On a drone's camera mount, a yoke holds the tilting head from both sides. Each end of the yoke needs a cover, and one design should serve left and right.

Zero is the yoke's outer face, on the tilt axis. The yoke is 3.04 mm thick there, with a round eye 37 mm across and an arm 20 mm wide leading rearward. It has M2.5 threads 14.5 mm above and below the axis. On one side a shaft's head stands 4 mm out, and thin leads leave it, bend within 6.5 mm and run back along the arm's outer face. On the other side there are only low screw heads. The head's flat side is 5.5 mm inboard of zero and turns. A 5 mm peg on it sweeps round at a radius of 23.6 mm and ends 0.5 mm short of zero.

Rain and knocks are the only loads. We'll need 100 a year.

The leads and the peg size this cover. It is an octagonal dish in PA12, sintered from powder and painted.

Inside, it is 6.9 mm deep from the yoke's face, so the leads can bend without being pressed. Its rim is 62 mm across and narrows outward. Where the peg's end passes, the inside is still about 27 mm from the axis, against the peg's 26.1. The rim reaches 4.2 mm inboard of zero, past the yoke's edge, and stops 1.3 mm from the turning head, so little rain gets in.

At the rear a notch 20.6 mm wide lets the arm out. It goes 2.2 mm beyond the arm's outer face, and the leads leave through that gap.

Two posts, 7.6 mm thick, stand on the yoke and take M2.5 x 8 screws, sunk so that 2.5 mm of thread reaches into the yoke. Cap and notch are symmetrical about the arm, so the same piece turned over fits the other side.

CAD program (FreeCAD, mm):

```python
"""Cheek cap. x runs outward along the tilt axis from the middle of the head, so the yoke's outer face is at x = 49.54 (YOKE_OUT); y points rearward, along the arm."""

import math
import FreeCAD as App
import Part
from FreeCAD import Vector

PLUS_X = Vector(1, 0, 0)
SIDES = (1, -1)
CLEARANCE = {2.5: 2.9, 3: 3.4, 4: 4.5, 5: 5.5, 6: 6.4}
SEAM = 0.3
GIMBAL_T = 3.04
YOKE_HALF = 46.5
YOKE_H = 20
HEAD_WALL = 1.6
CHEEK = [(45.3, 31), (51, 29), (58, 20)]  # x, half height
CHEEK_SCREW_Z, CHEEK_PAD = 14.5, 5.5


def outline(corners, x):
    """A wire across x through (y, z, radius) corners, each rounded with its own radius."""
    points, edges, ends = [Vector(x, u, v) for u, v, _ in corners], [], []
    for k, (_, _, radius) in enumerate(corners):
        here = points[k]
        back, on = (points[k - 1] - here).normalize(), (points[(k + 1) % len(points)] - here).normalize()
        half = back.getAngle(on) / 2
        middle = here + (back + on).normalize() * (radius / math.sin(half) - radius)
        ends.append((here + back * (radius / math.tan(half)), middle, here + on * (radius / math.tan(half))))
    for k, (start, middle, end) in enumerate(ends):
        edges.append(Part.Arc(start, middle, end).toShape())
        edges.append(Part.LineSegment(end, ends[(k + 1) % len(ends)][0]).toShape())
    return Part.Wire(edges)


def inset(corners, wall):
    """The corners of a convex outline, moved inward by a wall."""
    points, moved = [Vector(u, v, 0) for u, v, _ in corners], []
    for k, (_, _, radius) in enumerate(corners):
        back, on = (points[k - 1] - points[k]).normalize(), (points[(k + 1) % len(points)] - points[k]).normalize()
        p = points[k] + (back + on).normalize() * (wall / math.sin(back.getAngle(on) / 2))
        moved.append((p.x, p.y, max(radius - wall, 0.5)))
    return moved


def both(half):
    """The corners of one half, and their mirror images across u = 0."""
    return [*half, *((-u, v, radius) for u, v, radius in reversed(half))]


def rod(at, way, diameter, length):
    return Part.makeCylinder(diameter / 2, length, at, way)


def block(x, y, z):
    """A box between the limits x, y and z."""
    return Part.makeBox(x[1] - x[0], y[1] - y[0], z[1] - z[0], Vector(x[0], y[0], z[0]))


YOKE_OUT = YOKE_HALF + GIMBAL_T


def octagon(half, high, across, up, radius):
    return both([(half - across, -high, radius), (half, up - high, radius), (half, high - up, radius), (half - across, high, radius)])


def section(x, half, wall=0):
    return outline(inset(octagon(half, half, 0.6 * half, 0.6 * half, 5), wall), x)


cap = Part.makeLoft([section(*row) for row in CHEEK], True, True)
cap = cap.cut(Part.makeLoft([section(x - HEAD_WALL * (x == CHEEK[-1][0]), half + 2 * (x == CHEEK[-1][0]), HEAD_WALL * 1.5) for x, half in CHEEK], True, True))
cap = cap.cut(block((CHEEK[0][0], YOKE_OUT + 2.2), (15, 40), (-YOKE_H / 2 - SEAM, YOKE_H / 2 + SEAM)))
for side in SIDES:
    cap = cap.fuse(rod(Vector(YOKE_OUT, 0, side * CHEEK_SCREW_Z), PLUS_X, 7.6, CHEEK[-1][0] - YOKE_OUT - 1))
    cap = cap.cut(rod(Vector(YOKE_OUT, 0, side * CHEEK_SCREW_Z), PLUS_X, CLEARANCE[2.5], 9))
    cap = cap.cut(rod(Vector(YOKE_OUT + CHEEK_PAD, 0, side * CHEEK_SCREW_Z), PLUS_X, 5.4, 9))

result = cap
Part.show(result)
```
